Behind a robot's elbow, two flat cables, 18 mm wide and 1.5 thick, wind and unwind round the roll axis, right behind a belt pulley that spins at up to 2,100 rpm; this is the lower half of the chamber that keeps them apart, and it must come off without unthreading the cables (500 a year, dry and enclosed). From the axis and the elbow's rear face, the pulley is 86 mm across its flange and stands 21.5 mm out, its shaft 22 mm; its belt, 11.5 to 20.5 mm out, runs to a motor pulley 78.3 mm to one side, level with the axis, and the belt's back lies 41.7 mm from this axis and 20.2 mm from the motor's; a 53 mm tube on the axis turns 180° each way, ends 27 mm out and needs support; a cover leaves a radius of 54.5 mm up to 46 mm out, and 57 mm below the axis up to 28 mm out. The cables start from a plug in the face, 52 mm below the axis, and there are M3 threads 52.5 mm below and 27 mm to either side; the upper half meets this one on the level plane through the axis.

A thin half bowl on stilts, with a guard behind it, would need slides in a mould, so at 500 a year I print it in PA12 and tumble it smooth for the cables.

The chamber has 52 mm inside radius, a 2 mm wall and a 2.5 mm floor, which starts 23.5 mm from the face, 2 mm clear of the pulley and 1.5 mm clear of its shaft. The floor's 53.5 mm hole carries the turning end of the tube. The half stops 0.15 mm short of the middle plane, so the two halves never jam.

Two 8 mm legs stand 49.8 mm from the axis, 2.8 mm outside the pulley's flange. Their 3 mm feet reach outward to the screws, where a driver can get at them.

The cables come in through a 22 mm notch at the bottom. Between them and the pulley stands a 2 mm curved guard of 44.5 mm inner radius, 1.5 mm off the flange. It ends 23 mm to either side of the middle, where it still joins the legs: that covers the notch and leaves the belt 1.2 mm. At 27 mm its inner corner on the motor's side would stand 0.3 mm into the belt's straight run.

The model, in build123d:

```python
"""Lower coil tray. The ribbons come in by an open notch, behind a guard.

z runs forward along the roll axis and y runs up. The elbow's rear face is at z = 96, so what stands out from it has a lower z.
"""

import math
from build123d import *

CLEAR = {3: 3.4, 4: 4.5, 5: 5.5, 6: 6.6, 8: 9, 10: 11, 12: 13.5, 14: 15.5}
HEAD_BACK = 96
RIBBON, COIL_R, COIL_X = (18, 1.5), 52, (50, 70)  # the wrist's two ribbon cables, and the chamber in which they coil
TRAY_WALL, TRAY_FLOOR, TRAY_FOOT, TRAY_LEG, TRAY_SCREW, TRAY_GUARD = 2, 2.5, 3, (26, 42.5), (27, 52.5), (44.5, 46.5)
SHEATH_D = 53
WAY = {"X": Vector(1, 0, 0), "Y": Vector(0, 1, 0), "Z": Vector(0, 0, 1)}


def level(axis, a):
    return {"X": Plane.YZ.offset(a), "Y": Plane.XZ.offset(-a), "Z": Plane.XY.offset(a)}[axis]


def spot(axis, a, at=(0, 0)):
    return Vector({"X": (a, *at), "Y": (at[0], a, at[1]), "Z": (*at, a)}[axis])


def outline(circles, inset=0):
    """The wire drawn taut round circles (u, v, r), listed anticlockwise; a negative r is a hollow bend."""
    circles = [(Vector(u, v), r - inset if r < 0 else max(r - inset, 0.2)) for u, v, r in circles]
    if len(circles) == 1:
        return Wire.make_circle(circles[0][1], Plane(circles[0][0]))
    normals = [math.atan2((q - p).Y, (q - p).X) - math.acos((r - s) / (q - p).length) for (p, r), (q, s) in zip(circles, circles[1:] + circles[:1])]
    on = lambda k, t: circles[k][0] + Vector(math.cos(t), math.sin(t)) * circles[k][1]
    edges = []
    for k, out in enumerate(normals):
        into = normals[k - 1]
        sweep = (out - into) % math.tau - math.tau * (circles[k][1] < 0)
        edges += [Edge.make_three_point_arc(on(k, into), on(k, into + sweep / 2), on(k, out)), Edge.make_line(on(k, out), on((k + 1) % len(circles), out))]
    return Wire(edges)


def prism(shape, axis, a, b):
    """An outline (circles) or a sketch, drawn straight from a to b."""
    face = shape if isinstance(shape, Face) else Face(outline(shape))
    return Solid.extrude(level(axis, a) * face, WAY[axis] * (b - a))


def rod(d, axis, a, b, at=(0, 0)):
    return Solid.make_cylinder(d / 2, abs(b - a), Plane(spot(axis, min(a, b), at), z_dir=WAY[axis]))


def block(xs, ys, zs):
    return Solid.make_box(*(abs(b - a) for a, b in (xs, ys, zs)), Plane((min(xs), min(ys), min(zs))))


def tray_half(way):
    """Adds the upper (1) or lower (-1) half of the chamber that walls the wrist's ribbons off from belt and pulley; it stands on two feet, which are screwed down outside it."""
    (top, floor), outside = COIL_X, COIL_R + TRAY_WALL
    add(rod(2 * outside, "Z", top + 1, floor + TRAY_FLOOR))
    holes(2 * COIL_R, top, floor, [(0, 0)])
    holes(SHEATH_D + 0.5, floor, floor + TRAY_FLOOR, [(0, 0)])
    split(bisect_by=Plane((0, 0.15 * way, 0), z_dir=(0, way, 0)))
    for side in (1, -1):
        leg, screw = ((side * u, way * v) for u, v in (TRAY_LEG, TRAY_SCREW))
        add([rod(8, "Z", floor + 1, HEAD_BACK, leg), prism([(*leg, 3.8), (*screw, 3.8)], "Z", HEAD_BACK - TRAY_FOOT, HEAD_BACK)])
        holes(CLEAR[3], HEAD_BACK - TRAY_FOOT, HEAD_BACK, [screw])


def make_sleeve(bore, outside, length):
    with BuildPart() as sleeve:
        with BuildSketch():
            Circle(outside / 2)
            if bore:
                Circle(bore / 2, mode=Mode.SUBTRACT)
        extrude(amount=length)
    return sleeve.part


def holes(d, a, b, points):
    add([rod(d, "Z", a, b, p) for p in points], mode=Mode.SUBTRACT)


(top, floor), (inner, outer), half = COIL_X, TRAY_GUARD, RIBBON[0] / 2 + 2
with BuildPart() as tray:
    tray_half(-1)
    add(make_sleeve(2 * inner, 2 * outer, HEAD_BACK - floor - 2).moved(Pos(0, 0, floor + 1)) & block((3 - TRAY_LEG[0], TRAY_LEG[0] - 3), (-outer - 1, 0), (floor, HEAD_BACK)))  # ends in the legs' near sides, clear of the belt
    add(block((-half, half), (-outer - 0.5, -COIL_R - 2 * TRAY_WALL), (top, floor + TRAY_FLOOR)), mode=Mode.SUBTRACT)

result = tray.part
```
